- A thin spring reed covers each outlet port of a vacuum pump. This part clamps the reed's fixed end and ends its lift, so that the reed is never overbent.
- Datum: the port's centre, on the flat floor of the reed's well.
- Reed: 0.3 mm thick and 15.4 mm wide, with a round end 7.7 mm beyond the datum. It must be clamped straight across from 22.5 mm onward and may rise 2 mm over the port.
- Fixing point: M5 thread in the floor, 28 mm from the datum.
- Room: the well is 16 mm wide and 12 mm deep, and ends 36 mm from the datum on the screw's side. Round the port it widens to a bay 22 mm across, where gas and oil pass the reed's tip.
- Load: the reed may strike up to 2,900 times a minute. Allow 5 N over the port, which is 1 bar on its 8 mm bore.
- Surroundings: oil at 70 to 80 °C.
- Three per pump make 9,000 a year.

- **Shape.** One strip does both jobs: a flat heel clamps the reed, and a tongue bent up by 5° stops it. The bend lies 22.5 mm from the port's centre, so it also sets where the reed starts to flex. The tongue's underside rises 22.5 × sin 5° = 2 mm over the port.
- **Support.** The tongue is as wide as the reed and equally round at the end, so nowhere can the open reed bend past it. At 15.4 mm it has 0.3 mm to each wall where the well is 16 mm wide, which keeps it square on a single screw.
- **Thickness.** 2 mm DC01 sheet. 5 N at 22.5 mm on a 15.4 × 2 mm section gives 11 MPa and bends the tongue by only 0.01 mm, so the lift stays as set.
- **Making.** Laser-cut, then bent once. The 5.5 mm hole ends 2.75 mm from the bend line, in the flat heel.

CAD program (FreeCAD, mm):

```python
"""Valve stop.

The origin is over the port's centre, level with the heel's underside. That lies on the reed, 0.3 mm above the well's floor.
"""

import FreeCAD as App
import Part
from FreeCAD import Vector

CLEAR = {5: 5.5, 6: 6.6, 8: 9}
REED_W = 15.4
REED_ROOT = 22.5
REED_SCREW = 28
REED_SWING = 5
STOP_T = 2


def track(a, b, width):
    """What a cutter of that width clears along the points."""
    along = (b - a).normalize() * (width / 2)
    side = Vector(-along.y, along.x, 0)
    edges = [
        Part.LineSegment(a - side, b - side).toShape(),
        Part.Arc(b - side, b + along, b + side).toShape(),
        Part.LineSegment(b + side, a + side).toShape(),
        Part.Arc(a + side, a - along, a - side).toShape(),
    ]
    return Part.Face(Part.Wire(edges))


def reed_blank(thickness):
    profile = track(Vector(0, 0, 0), Vector(REED_SCREW, 0, 0), REED_W)
    blank = profile.extrude(Vector(0, 0, thickness))
    hole = Part.makeCylinder(CLEAR[5] / 2, 3 * thickness, Vector(REED_SCREW, 0, -thickness))
    return blank.cut(hole)


blank = reed_blank(STOP_T)
heel_side = Part.makeBox(REED_W, 2 * REED_W, 3 * STOP_T, Vector(REED_ROOT, -REED_W, -STOP_T))
heel = blank.common(heel_side)
tongue = blank.cut(heel_side)
tongue.rotate(Vector(REED_ROOT, 0, 0), Vector(0, 1, 0), REED_SWING)
stop = heel.fuse(tongue).removeSplitter()

result = stop
Part.show(result)
```
